- Keeps a catching palm off one rotor of a toy quadcopter. Four per aircraft, 400,000 a year.
- Datum: the rotor's axis and the top face of the ring round it, z 0.
- Ring: 34.7 mm bore and 36.9 mm outside at the top, 3 mm tall. Three wedge-shaped nubs at 60°, 180° and 300° are 0.9 wide, reach 19.35 from the axis and have flat undersides at z −3.
- Propeller: 31.5 mm across, hub top at z 1.3, blades no higher than z 1.1.
- The aircraft's body passes 18.7 mm from the axis, up to 54° either side of 0°.
- Load: 10 N downward on one spot at the top.
- It comes off by hand, without tools, whenever a propeller is changed.
- Free height: 11 mm above the ring.

It has to snap on and off many times, so it is PP, and 400,000 a year pays for a mould with a straight pull. Upright walls would drag on the steel as the guard leaves it, so every wall along the pull has 0.5° of draft. It takes less than 0.03 mm off each side of the rim and crown. Over the 7 mm that the spokes climb it takes 0.06 mm, so they start wider at the rim and keep their 0.75 at the top.

Six spokes, 0.87 wide at the rim and 0.75 at the top to let the air past, and 2.2 deep at the crown for stiffness, arch up from the rim to a crown 10.4 mm across. The crown's underside is at z 4.6, 3.3 mm over the hub. I estimate that 10 N sinks it by 0.5 mm, which is still to be tested.

A loop hangs outside the ring at each nub. Its bar rides over the wedge and catches 0.7 mm under the flat, so a pull only draws it tighter, while a fingernail can lift it outward. The loop's window is open at the top, and steel can reach down through it without a slide. The loops reach 19.9 mm from the axis, but only at the nubs. Elsewhere the rim stays at 18.45, clear of the body.

The model, in CadQuery:

```python
"""Guard."""

import cadquery as cq

DRAFT = 1  # degrees; every wall along the mould's pull has half of it
LEAN = DRAFT / 57.3  # the same as a slope
RING_R, RING_WALL, RING_H = 18.5, 1.2, 3
BORE_R = RING_R - RING_WALL
NUB_W = 0.9
RIM_H, SPOKES, SPOKE_W, SPOKE_H = 1.4, 6, 0.75, 2.2
CROWN_R, CROWN_WALL, CROWN_H, GUARD_H = 5.2, 0.85, 2.4, 7
SPOKE_OVER = [(RING_R - 0.2, RIM_H - 0.1), (16, GUARD_H - 0.5), (CROWN_R - 0.4, GUARD_H - 0.1)]
SPOKE_UNDER = [(BORE_R + 0.1, 0.2), (13.6, GUARD_H - 0.6 - SPOKE_H), (CROWN_R - 0.4, GUARD_H - 0.1 - SPOKE_H)]
LUG_W, LUG_REACH, LUG_ROUND = 2.6, 19.9, 0.9
LUG_PLAY, LUG_BAR = 0.12, 0.9  # each lug hangs down outside the ring as a loop round its nub


def turned(profile):
    """A solid of revolution about Z from (radius, height) corners."""
    return cq.Workplane("XZ").polyline(profile).close().revolve(360, (0, 0), (0, 1))


def lug_window():
    """The opening in one of the guard's loops, along +x; the nub stands in it."""
    bottom, height = -RING_H - LUG_PLAY, RING_H + RIM_H + 1
    half_top = NUB_W / 2 + LUG_PLAY
    half_bottom = half_top - height * LEAN / 2
    return (
        cq.Workplane("YZ")
        .workplane(offset=RING_R - 0.1)  # starts inside the rim, whose drafted wall closes it
        .polyline([(-half_bottom, bottom), (half_bottom, bottom), (half_top, bottom + height), (-half_top, bottom + height)])
        .close()
        .extrude(2)
    )


def lug_plan(inner, lean=0):
    """The plan of one loop from x = inner outward, its outer corners rounded."""
    reach, half = LUG_REACH - lean, LUG_W / 2 - lean
    return (
        cq.Sketch()
        .polygon([(inner, -half), (reach, -half), (reach, half), (inner, half), (inner, -half)])
        .vertices(">X")
        .fillet(LUG_ROUND - lean)
    )


def lug():
    """One loop, along +x. It rides over the nub's ramp as the rim twists; a pull draws it tighter, and a fingernail lifts it off."""
    lean = RIM_H * LEAN / 2  # the plan shrinks upward by the draft
    top = lug_plan(RING_R - 0.5 - lean, lean).moved(cq.Location(cq.Vector(0, 0, RIM_H)))
    loop = cq.Workplane("XY").placeSketch(lug_plan(RING_R - 0.5), top).loft()
    hanging = (
        cq.Workplane("XY")
        .placeSketch(lug_plan(RING_R + LUG_PLAY))
        .extrude(-RING_H - LUG_PLAY - LUG_BAR, taper=DRAFT / 2)
    )
    return loop.union(hanging).cut(lug_window())


def spoke():
    """One spoke, along +x. Its sides lean in upward, to SPOKE_W at the guard's top."""
    bar = (
        cq.Workplane("XZ")
        .moveTo(*SPOKE_OVER[0])
        .bezier(SPOKE_OVER[1:], includeCurrent=True)
        .lineTo(*SPOKE_UNDER[-1])
        .bezier(SPOKE_UNDER[-2::-1], includeCurrent=True)
        .close()
        .extrude(SPOKE_W, both=True)
    )
    half_top = SPOKE_W / 2
    half_bottom = half_top + GUARD_H * LEAN / 2
    sides = (
        cq.Workplane("YZ")
        .polyline([(-half_bottom, 0), (half_bottom, 0), (half_top, GUARD_H), (-half_top, GUARD_H)])
        .close()
        .extrude(RING_R)
    )
    return bar.intersect(sides)


lean = RIM_H * LEAN / 2
guard = turned([(BORE_R + 0.05, 0), (RING_R - 0.05, 0), (RING_R - 0.05 - lean, RIM_H), (BORE_R + 0.05 + lean, RIM_H)])
loop = lug()
for i in range(3):
    guard = guard.union(loop.rotate((0, 0, 0), (0, 0, 1), 60 + i * 120))

lean = CROWN_H * LEAN / 2
crown = (
    turned([(CROWN_R - CROWN_WALL, GUARD_H - CROWN_H), (CROWN_R, GUARD_H - CROWN_H), (CROWN_R - lean, GUARD_H), (CROWN_R - CROWN_WALL + lean, GUARD_H)])
    .faces(">Z")
    .edges(cq.selectors.RadiusNthSelector(0))
    .fillet(0.3)
)
guard = guard.union(crown)
bar = spoke()
for i in range(SPOKES):
    guard = guard.union(bar.rotate((0, 0, 0), (0, 0, 1), (i + 0.5) * 360 / SPOKES))

result = guard
```
